Two nylon fuselage shells with 1.2 mm walls butt together in a survey aircraft, and on each side a strap inside has to carry the tail's bending across that seam. The tail's 25 N act 894 mm behind the seam, and a deck 42 mm below the straps forms the other side of the couple, so each strap sees about 260 N of pull or push. There is room from 25 to 45 mm above the boom's axis, where the inner wall stands 72 mm from the centre plane at a height of 26 mm and 67.5 mm at 40 mm and hardly changes along the fuselage; 60 straps are needed each year.

The wall is curved, and a flat strip would touch it only along lines. So the strap is printed in PA12 to the wall's own curve, with 0.1 mm left for glue at its rear end. The fuselage rises a little toward the front, so there the gap widens to about 0.35 mm at the strap's upper corner, which epoxy still fills. It stays unpainted, because paint would weaken the bond.

It fills heights from 26 to 40 mm and is 2.5 mm thick, about 40 mm² in section. Under 260 N that is 6.5 MPa of plain pull. But the strap lies on one side of the wall, with its middle about 2 mm from the wall's. If the shells did nothing to hold it straight, those 520 N mm on a section modulus of 15 mm³ would add 34 MPa of bending. Together that is about 40 MPa, under the 48 MPa or so that printed PA12 bears, but no small part of it.

The length of 60 mm puts 30 mm on each side of the seam. That gives about 440 mm² of glue a side and a mean shear of 0.6 MPa.

Its length lies in the printed layers, so the load does not pull them apart. The section is the same from end to end, so one piece, turned round, serves both sides.

CAD program (FreeCAD, mm):

```python
"""Splice strap, as it lies on the left side: X counts outward from the centre plane, Y up from the boom's axis, Z forward from the seam."""

import math

import FreeCAD as App
import Part
from FreeCAD import Vector

GLUE = 0.1  # bond line
POD_ROWS = [  # x, half width, bottom, top, fullness (2 is an ellipse), height of the widest line
    (-597, 12.5, -12.5, 12.5, 2, 0), (-537, 25, -25, 24, 2.1, 0), (-490, 38, -37, 35, 2.3, 0), (-443, 51, -47, 44, 2.5, 0),
    (-400, 60, -53, 51, 2.7, 0), (-370, 65, -60, 55, 2.8, 0), (-338, 70, -81, 58, 2.9, 0), (-300, 73, -101, 60, 3, 0),
    (-240, 75, -116, 62, 3.2, 0), (-160, 75, -121, 63, 3.2, 0), (-80, 75, -117, 64, 3.2, 0), (-20, 75, -106, 64, 3.2, 0),
    (17, 74.5, -91, 64, 3.2, 0), (42, 74, -76, 64, 3.2, 0), (66, 73.5, -66, 64, 3.2, 0), (90, 73, -63, 64, 3.2, 0),
    (200, 70, -63, 64, 3.2, 0), (245, 66, -60, 62, 3, 0), (290, 57, -54, 58, 2.7, 2), (325, 45, -44, 50, 2.4, 5),
    (343, 34, -32, 42, 2.1, 8), (351, 26, -18, 37, 2, 10)]
WALL = 1.2
SPLICE_X = -166
SPLICE_STRAP = dict(length=60, t=2.5, z=(26, 40))  # carries the tail's bending across the seam at SPLICE_X


def pod_curve(x):
    """Half width, bottom, top, fullness and widest line at x, on curves that never overshoot the rows."""
    xs = [row[0] for row in POD_ROWS]
    k = min(max(sum(row_x <= x for row_x in xs) - 1, 0), len(xs) - 2)
    step = xs[k + 1] - xs[k]
    t, values = (x - xs[k]) / step, []
    for column in list(zip(*POD_ROWS))[1:]:
        rates = [(b - a) / (x1 - x0) for a, b, x0, x1 in zip(column, column[1:], xs, xs[1:])]
        slopes = [rates[0], *(2 * p * q / (p + q) if p * q > 0 else 0 for p, q in zip(rates, rates[1:])), rates[-1]]
        values.append((1 - t) ** 2 * ((1 + 2 * t) * column[k] + t * step * slopes[k]) + t * t * ((3 - 2 * t) * column[k + 1] + (t - 1) * step * slopes[k + 1]))
    return values


def pod_point(x, angle, depth=0):
    """The point of the section at x that lies depth under the skin, at an angle round the section: 0 is the left side, 90 the top."""
    here, ahead, behind = pod_curve(x), pod_curve(x + 1), pod_curve(x - 1)
    half, bottom, top = (here[k] + sign * depth * math.hypot(1, (ahead[k] - behind[k]) / 2) for k, sign in enumerate((-1, 1, -1)))
    full, mid = here[3:]
    c, s = math.cos(math.radians(angle)), math.sin(math.radians(angle))
    r = (abs(c / half) ** full + abs(s / ((top if s > 0 else bottom) - mid)) ** full) ** (-1 / full)
    return Vector(r * c, mid + r * s, 0)


def even_spline(points, start, end):
    """The cubic spline through five or more points at parameters 0, 1, 2..., with the given derivatives at its ends."""
    first, last = points[0] + start * (1 / 3), points[-1] - end * (1 / 3)
    count = len(points) - 2
    # each inner point is a weighted mean of the poles around it, in twelfths
    sums = [p * 12 for p in points[1:-1]]
    sums[0] = sums[0] - first * 3
    sums[-1] = sums[-1] - last * 3
    weights = [7.0] + [8.0] * (count - 2) + [7.0]
    for k in range(1, count):
        ratio = 2 / weights[k - 1]
        weights[k] -= 2 * ratio
        sums[k] = sums[k] - sums[k - 1] * ratio
    inner = [sums[-1] * (1 / weights[-1])]
    for k in reversed(range(count - 1)):
        inner = [(sums[k] - inner[0] * 2) * (1 / weights[k]), *inner]
    poles = [points[0], first, *inner, last, points[-1]]
    curve = Part.BSplineCurve()
    curve.buildFromPolesMultsKnots(poles, [4] + [1] * count + [4], [float(k) for k in range(len(points))], False, 3)
    return curve


def pod_section(x, depth=0):
    """The outline across the pod at x: a left and a right curve that meet level at the keel and the crown."""
    points, step = [pod_point(x, -90 + 180 * k / 16, depth) for k in range(17)], math.pi / 16
    ends = [Vector(step * (pod_curve(x)[4] - p.y), 0, 0) for p in (points[0], points[-1])]
    left = even_spline(points, *ends).toShape()
    return Part.Wire([left, left.mirror(Vector(0, 0, 0), Vector(1, 0, 0))])


def former_face(x, depth):
    """The pod's inside at x, with x across and y up."""
    return Part.Face(pod_section(x, depth))


s = SPLICE_STRAP
x = SPLICE_X - s["length"] / 2
bottom, top = s["z"]
profile = Part.makePlane(90, top - bottom, Vector(0, bottom, 0))
profile = profile.common(former_face(x, WALL + GLUE))
profile = profile.cut(former_face(x, WALL + GLUE + s["t"])).Faces[0]

forward = profile.extrude(Vector(0, 0, s["length"] / 2))
aft = profile.extrude(Vector(0, 0, -s["length"] / 2))
strap = forward.fuse(aft).removeSplitter()

result = strap
Part.show(result)
```
